A sensor coil of 30 turns of 0.4 mm litz needs a carrier that also holds its two terminal pins clear of the conductive ferrite around them. Taking the floor of the core's ring-shaped window as datum, the window runs 4 mm forward between a 4 mm post and a 10 mm skirt, while behind the datum the core is 1.7 mm thick, with two slots 3.2 mm wide that reach in to 2.8 mm from the axis. The pins are 0.6 mm square, start at the datum at y = ±3.6 and z = -1.4 mm, run back through the slots' centres and are soldered behind the core to the coil's ends; 200,000 carriers a year are potted in resin and work from -25 to 70 °C.

Six turns in each of five layers fit the window. Cheeks 0.6 mm thick on a 3.8 mm body leave 2.6 mm for six 0.4 mm wires, and the winding ends at 9.5 mm diameter, under cheeks of 9.7 mm. The bore tapers from 4.3 to about 4.2 mm, loose on the post.

PA6 fills these thin walls and is tough enough to take pressed pins. It melts near 220 °C, so soldering must be brief, as the wires are wrapped only 0.1 mm behind the bosses.

Two bosses 1.8 mm across fill the core's thickness and keep the pins off the ferrite. Their round holes are 0.65 mm, so the square pin, 0.85 mm over its corners, bites in. The holes end at the cheek, which stays whole beneath them and sets the pins' depth. Slots 1 mm wide beside the bosses let the wires out. Side jaws form the winding room.

The model, in build123d:

```python
"""Bobbin. x runs back from its front face, on the post's axis; the floor of the core's window is at x = 3.8."""

from math import atan2, degrees, radians, tan
from build123d import *

DRAFT_ANGLE = 0.6
DRAFT = tan(radians(DRAFT_ANGLE))
PLAY = 0.1
CORE_L = 5.7
SKIRT_BORE = 10
POST_D = 4
WINDOW_L = 4
BOBBIN_WALL, BOSS_D, LEAD_SLOT_W = 0.6, 1.8, 1
PIN_W = 0.6
PIN_Y = 3.6
PIN_HOLE_D = 0.65
BOBBIN_L, BOBBIN_BORE, CHEEK_D = WINDOW_L - 2 * PLAY, POST_D + 3 * PLAY, SKIRT_BORE - 3 * PLAY
COIL_BORE, COIL_L = BOBBIN_BORE + 2 * BOBBIN_WALL, BOBBIN_L - 2 * BOBBIN_WALL
BOSS_L = CORE_L - WINDOW_L
BOARD_TOP = -1.7
PIN_Z = BOARD_TOP + PIN_W / 2
PIN_PLACES = [(side * PIN_Y, PIN_Z) for side in (-1, 1)]
TOWARD_PIN = Rot(Z=degrees(atan2(PIN_Z, PIN_Y)))


def turned(*outline, mode=Mode.ADD):
    """Revolves an outline of (x, diameter) corners about the axis."""
    with BuildSketch(mode=Mode.PRIVATE) as section:
        Polygon(*[(x, d / 2) for x, d in outline], align=None)
    return revolve(section.sketch, Axis.X, mode=mode)


def across(x):
    return Plane.YZ.offset(x)


with BuildPart() as bobbin:
    turned((0, BOBBIN_BORE), (0, CHEEK_D), (BOBBIN_L, CHEEK_D), (BOBBIN_L, BOBBIN_BORE - 2 * DRAFT * BOBBIN_L))
    with BuildSketch(across(BOBBIN_WALL)):  # room for the winding
        Circle(SKIRT_BORE / 2)
        Circle(COIL_BORE / 2, mode=Mode.SUBTRACT)
    extrude(amount=COIL_L, mode=Mode.SUBTRACT)
    with BuildSketch(across(BOBBIN_L)):  # slots lead the winding's ends out beside the bosses
        with Locations(TOWARD_PIN * Pos(COIL_BORE / 2, (BOSS_D + PLAY) / 2)):
            Rectangle(CHEEK_D, LEAD_SLOT_W, align=Align.MIN)
        mirror(about=Plane.YZ)
    extrude(amount=-BOBBIN_WALL, mode=Mode.SUBTRACT)
    with BuildSketch(across(BOBBIN_L)):  # bosses keep the pins off the ferrite
        with Locations(*PIN_PLACES):
            Circle(BOSS_D / 2)
    extrude(amount=BOSS_L, taper=DRAFT_ANGLE)
    with Locations(across(BOBBIN_L + BOSS_L)), Locations(*PIN_PLACES):
        Hole(PIN_HOLE_D / 2, BOSS_L)

result = bobbin.part
```
